- Links a robot's shoulder to its elbow, 705 mm between parallel axes. Depths are from the common plane of both reducer faces, away from the robot's middle.
- Shoulder reducer: 160 mm pilot, twelve M12 threads on a 124 mm circle. Elbow reducer: 124 mm pilot, twelve M10 on 96 mm. Both are screwed from the arm's side. An 8 mm pin on each screw circle, square to the arm's length, clocks the joint; each reducer is greased through an M10 x 1 plug at its hub's centre.
- Shoulder peak torque 3060 N m. The elbow and load, 810 N, act at a depth of about −96 mm and twist the arm.
- The arm swings 250° between two fixed pads. Their faces are 279.4° apart, at radii 146 to 174 mm, depths −19 to 1 mm.
- Elbow stops screw on at depth 4 mm, radii 111 to 139 mm from that axis; 11 kN.
- A 42 mm conduit runs lengthwise, centred at depth 63 mm.
- Workshop air; the leads are sealed in their conduit. 400 a year.

The load bends and twists this arm, and the conduit wants to run inside it, so I choose a hollow box. Ductile iron bends less than half as far as aluminium in the same shape, and a cored sand casting suits 400 a year.

The walls are 13 mm. The arm is 256 mm wide at the shoulder, 146 mm at the waist and about 107 mm deep there. A plain box of that size sees 3,060,000/220,000 = 14 MPa at peak torque.

Openings behind both hubs let the screws in and the conduit out; between them the box stays closed against twist. The hub floors are 28 mm thick under the screw heads. A cast lug, 28° wide, meets the shoulder pads 0.7° past each end of the swing. The elbow stops get a solid, milled seat.

The part in CadQuery (millimetres):

```python
"""Lower arm. J2 is the shoulder's axis, J3 the elbow's. z runs along the arm from J2, and y out from the robot's middle: depth 0 is y = 96."""

import math
import cadquery as cq

ARM_LONG = 705  # J2 to J3
CENTRE = (0, 0)
ELBOW = (0, ARM_LONG)
STOCK = 3  # machining allowance on castings
DRAFT = 1.5
PITCH = {5: 0.8, 6: 1, 8: 1.25}
TAP_DRILL = {5: 4.2, 6: 5, 8: 6.8}
CLEAR = {10: 11, 12: 13.5}
WAYS = {"+Y": 1, "-Y": -1}


def polar(r, angle, about=CENTRE):
    return (about[0] + r * math.cos(math.radians(angle)), about[1] + r * math.sin(math.radians(angle)))


def ring(pcd, count, start=0, about=CENTRE):
    return [polar(pcd / 2, start + 360 * k / count, about) for k in range(count)]


def pair(apart, about=CENTRE, angle=0):
    return ring(apart, 2, angle, about)


SPOT_FACE, ZERO_KEY = 5, 6
BIG_DOWEL = (8, 20)
SHEAR_SLEEVE = (16, 7.5)  # round each M8 of a stop, 85 kN in shear: diameter, seat
GEAR_FACE = 96
RV125N_PILOT, RV125N_OUT_HOLES, RV125N_OUT_PIN = 160, ring(124, 12, 15), (62, 0)
RV60N_PILOT, RV60N_OUT_HOLES, RV60N_OUT_PIN = 124, ring(96, 12, 15, ELBOW), polar(48, 0, ELBOW)
STOP_INNER, STOP_OUTER = 145, 175
DRUM_LUG_ANGLE = 82
J2_LUG_HALF, J2_LUG_FACE = 14, 81
ARM_ROOT, ARM_TIP = 128, 87
ARM_FACE, ARM_BOSS, ARM_FLOOR, ARM_CROWN = 102, 92, 124, 212
ARM_WALL, ARM_SEAT, ARM_EDGE = 13, 100, 6
ARM_FLANK = [(104, 96), (87, 175), (77, 255), (73, 350), (73, 440), (76, 530), (82, 620)]  # half width, station
ARM_ROOF = [(-136, 156, 124), (0, 171, 120), (100, 189, 86), (200, 203, 60), (300, 209, 52), (400, 209, 51), (500, 203, 53), (600, 186, 66),
            (705, 159, 82), (800, 138, 84)]  # station, height, half width of the flat
ARM_MOUTHS = [(CENTRE, 112, (0, 156), 24), (ELBOW, 72, (0, 581), 23)]  # hub, its radius, the tip, its radius
PAD_SPOTS = [(0, 212), (0, 508)]
PAD_WIDE, PAD_HIGH, PAD_HOLES, PAD_TOP = 84, 28, 58, 208
SADDLE_SPOTS = [(0, 100), (0, 632)]  # the conduit passes over the hub screws
SADDLE_HOLES, SADDLE_SEAT = 68, 138
J3_STOP_INNER, J3_STOP_OUTER, J3_STOP_BOSS = 111, 139, (240, 286)
J3_STOP_R = (J3_STOP_INNER + J3_STOP_OUTER) / 2
J3_STOP_SCREWS = [polar(J3_STOP_R, a, ELBOW) for a in (246, 264)]
J3_BLOCK_SCREWS = [polar(r, a, ELBOW) for r, a in ((118, 279), (132, 279))]
ARM_EARTH, EARTH_SEAT, EARTH_D = (-26, 130), 118, 22


def level(y):
    """A workplane across the axes, with (x, z) as its coordinates; it faces -Y."""
    return cq.Workplane("XZ", origin=(0, y, 0))


def rounded(wide, high, r):
    return cq.Sketch().rect(wide, high).vertices().fillet(r)


def sector(inner, outer, start, end, y, about=CENTRE):
    middle = (start + end) / 2
    return (
        level(y)
        .moveTo(*polar(inner, start, about))
        .threePointArc(polar(inner, middle, about), polar(inner, end, about))
        .lineTo(*polar(outer, end, about))
        .threePointArc(polar(outer, middle, about), polar(outer, start, about))
        .close()
    )


def teardrop(a, ra, b, rb, y):
    """Two circles and their tangents."""
    heading = math.degrees(math.atan2(b[1] - a[1], b[0] - a[0]))
    spread = math.degrees(math.acos((ra - rb) / math.dist(a, b)))
    return (
        level(y)
        .moveTo(*polar(ra, heading + spread, a))
        .threePointArc(polar(ra, heading + 180, a), polar(ra, heading - spread, a))
        .lineTo(*polar(rb, heading - spread, b))
        .threePointArc(polar(rb, heading, b), polar(rb, heading + spread, b))
        .close()
    )


def carrier_bore(d, spot):
    """A round seat in a hub's face, with a chamfer at its mouth."""
    r, lead, deep = d / 2, 0.8, GEAR_FACE - ARM_BOSS
    return (
        cq.Workplane("XY")
        .polyline([(0, -0.5), (r + lead + 0.5, -0.5), (r, lead), (r, deep), (0, deep)])
        .close()
        .revolve(360, (0, 0, 0), (0, 1, 0))
        .translate((spot[0], ARM_BOSS, spot[1]))
    )


def drilled(way, at, spots, *steps):
    """Drilled holes in a face; each step is a diameter and the depth it ends at."""
    profile, top = [(0, 0.5)], 0.5
    for d, deep in steps:
        profile += [(d / 2, top), (d / 2, -deep)]
        top = -deep
    profile.append((0, top - steps[-1][0] / 2 * math.tan(math.radians(20))))
    tool = (
        cq.Workplane("XY")
        .polyline([(r, WAYS[way] * h) for r, h in profile])
        .close()
        .revolve(360, (0, 0, 0), (0, 1, 0))
        .val()
    )
    return cq.Compound.makeCompound([tool.moved(cq.Location((u, at, v))) for u, v in spots])


def tapped(way, at, spots, size, deep, *sink):
    return drilled(way, at, spots, *sink, (size, deep), (TAP_DRILL[size], deep + 3 * PITCH[size]))


def grease_hole(way, at, spot, deep):
    """M10 x 1 with a spot face, for a DIN 908 plug."""
    return drilled(way, at + WAYS[way] * SPOT_FACE, [spot], (16, SPOT_FACE), (10, SPOT_FACE + 10), (9, SPOT_FACE + deep + 1))


def doweled(way, at, spot, dowel):
    """A blind H7 hole for half of a clocking dowel."""
    return drilled(way, at, [spot], (dowel[0], dowel[1] / 2 + 1.5))


def zero_mark(at, start, end, deep):
    """One of two slots that take one gauge key when the axis stands at its zero."""
    return teardrop(start, ZERO_KEY / 2, end, ZERO_KEY / 2, at).extrude(deep + 0.5)


def arm_plan(y, inset):
    """The lower arm seen along its axes: two hubs and the waisted flanks between them."""
    root, tip, edges = ARM_ROOT - inset, ARM_TIP - inset, []
    flank = [polar(root, 17), *((half - inset, z) for half, z in ARM_FLANK), polar(tip, -4, ELBOW)]
    headings = [polar(1, 107), polar(1, 86)]
    for side in (1, -1):
        edges.append(cq.Edge.makeSpline([cq.Vector(side * x, y, z) for x, z in flank], [cq.Vector(side * x, 0, z) for x, z in headings]))
    right, left = edges
    edges.append(cq.Edge.makeThreePointArc(right.startPoint(), cq.Vector(0, y, -root), left.startPoint()))
    edges.append(cq.Edge.makeThreePointArc(right.endPoint(), cq.Vector(0, y, ARM_LONG + tip), left.endPoint()))
    return cq.Wire.assembleEdges(edges)


def arm_beam(wall):
    """The box beam under its bowed, chamfered roof; with wall, the room inside it."""
    sections = []
    for z, top, half in ARM_ROOF:
        flat, high = half - wall / 2, top - wall
        outline = [(flat + 95, high - 95), (flat, high), (-flat, high), (-flat - 95, high - 95), (-200, 20), (200, 20)]
        sections.append(cq.Wire.makePolygon([cq.Vector(x, y, z) for x, y in outline], close=True))
    roof = cq.Solid.makeLoft(sections)
    draft = (ARM_CROWN - ARM_FACE) * math.tan(math.radians(DRAFT))
    beam = cq.Solid.makeLoft([arm_plan(ARM_FACE + wall, wall), arm_plan(ARM_CROWN, wall + draft)])
    return cq.Workplane(obj=beam).faces("<Y").edges().fillet(ARM_EDGE).intersect(roof)


# hubs, the J2 stop lug and the seat of the J3 stop
body = arm_beam(0)
for hub, d in ((CENTRE, 200), (ELBOW, 148)):
    body = body.union(level(ARM_FACE + 2).moveTo(*hub).circle(d / 2).extrude(ARM_FACE + 2 - ARM_BOSS + STOCK, taper=3))
j2_lug = cq.Solid.makeLoft([
    sector(STOP_INNER - more, STOP_OUTER + more, 90 - J2_LUG_HALF - more / 3, 90 + J2_LUG_HALF + more / 3, y).val()
    for y, more in ((ARM_FACE + 1, 0.8), (J2_LUG_FACE, 0))
])
body = (
    body.union(j2_lug)
    .union(sector(J3_STOP_INNER, J3_STOP_OUTER, *J3_STOP_BOSS, ARM_FACE + 1, ELBOW).extrude(ARM_FACE + 1 - ARM_SEAT + STOCK))
    .union(level(PAD_TOP + STOCK).pushPoints(PAD_SPOTS).slot2D(PAD_WIDE, PAD_HIGH).extrude(14, taper=-3))
)

room = arm_beam(ARM_WALL)
for hub, r, tip, tip_r in ARM_MOUTHS:
    room = room.union(teardrop(hub, r, tip, tip_r, ARM_FLOOR).extrude(ARM_FLOOR - ARM_CROWN))
# thick floors under the hub screws, the saddles, the earth screw and the J3 stop
for hub, d in ((CENTRE, 160), (ELBOW, 125)):
    room = room.cut(level(ARM_FACE).moveTo(*hub).circle(d / 2).extrude(-(ARM_FLOOR + STOCK - ARM_FACE), taper=8))
room = (
    room.cut(level(ARM_FACE).pushPoints(SADDLE_SPOTS).placeSketch(rounded(92, 28, 8)).extrude(-(SADDLE_SEAT + STOCK - ARM_FACE), taper=5))
    .cut(level(ARM_FACE).moveTo(*ARM_EARTH).circle(EARTH_D / 2 + 1).extrude(-(EARTH_SEAT + STOCK - ARM_FACE), taper=3))
    .cut(sector(J3_STOP_INNER, J3_STOP_OUTER, *J3_STOP_BOSS, ARM_FACE, ELBOW).extrude(-28))
)

casting = body.cut(room)

# J2 and J3 hubs, with the carriers' bores
casting = (
    casting.cut(level(ARM_BOSS).rect(204, 204).extrude(STOCK + 0.5))
    .cut(carrier_bore(RV125N_PILOT, CENTRE))
    .cut(level(ARM_BOSS).moveTo(*ELBOW).rect(160, 150).extrude(STOCK + 0.5))
    .cut(carrier_bore(RV60N_PILOT, ELBOW))
)

# J3 stop's seat, its buffer and its block
casting = (
    casting.cut(level(ARM_SEAT).pushPoints([(-20, ARM_LONG - 116)]).placeSketch(rounded(150, 66, 11)).extrude(STOCK + 0.5))
    .cut(tapped("-Y", ARM_SEAT, J3_STOP_SCREWS, 8, 20, SHEAR_SLEEVE))
    .cut(tapped("-Y", ARM_SEAT, J3_BLOCK_SCREWS, 6, 11))
)

# dowels and zero marks
casting = (
    casting.cut(doweled("-Y", GEAR_FACE, RV125N_OUT_PIN, BIG_DOWEL))
    .cut(doweled("-Y", GEAR_FACE, RV60N_OUT_PIN, BIG_DOWEL))
    .cut(zero_mark(J2_LUG_FACE + 5, polar(STOP_OUTER + 5, DRUM_LUG_ANGLE), polar(STOP_INNER - 5, DRUM_LUG_ANGLE), 5))
    .cut(zero_mark(ARM_FACE + 6, polar(ARM_TIP + 5, 90, ELBOW), polar(ARM_TIP - 6, 90, ELBOW), 6))
)

# seats of the hub screws, their holes and the grease plugs
for hub, d, spots, size in ((CENTRE, 156, RV125N_OUT_HOLES, 12), (ELBOW, 120, RV60N_OUT_HOLES, 10)):
    casting = (
        casting.cut(level(ARM_FLOOR).moveTo(*hub).circle(d / 2).extrude(-(STOCK + 0.5)))
        .cut(drilled("+Y", ARM_FLOOR, spots, (CLEAR[size], ARM_FLOOR - GEAR_FACE + 1)))
        .cut(grease_hole("+Y", ARM_FLOOR - 1, hub, ARM_FLOOR - GEAR_FACE - 1))
    )

# conduit saddles, earth and outer pads
casting = (
    casting.cut(level(SADDLE_SEAT).pushPoints(SADDLE_SPOTS).placeSketch(rounded(90, 26, 11)).extrude(-(STOCK + 0.5)))
    .cut(tapped("+Y", SADDLE_SEAT, [s for spot in SADDLE_SPOTS for s in pair(SADDLE_HOLES, spot)], 6, 8))
    .cut(level(EARTH_SEAT).moveTo(*ARM_EARTH).circle(EARTH_D / 2 + 2).extrude(-(STOCK + 0.5)))
    .cut(tapped("+Y", EARTH_SEAT, [ARM_EARTH], 5, 8.5))
    .cut(level(PAD_TOP).pushPoints(PAD_SPOTS).rect(PAD_WIDE + 4, PAD_HIGH + 4).extrude(-(STOCK + 0.5)))
    .cut(tapped("+Y", PAD_TOP, [s for spot in PAD_SPOTS for s in pair(PAD_HOLES, spot)], 6, 8))
)

result = casting
```
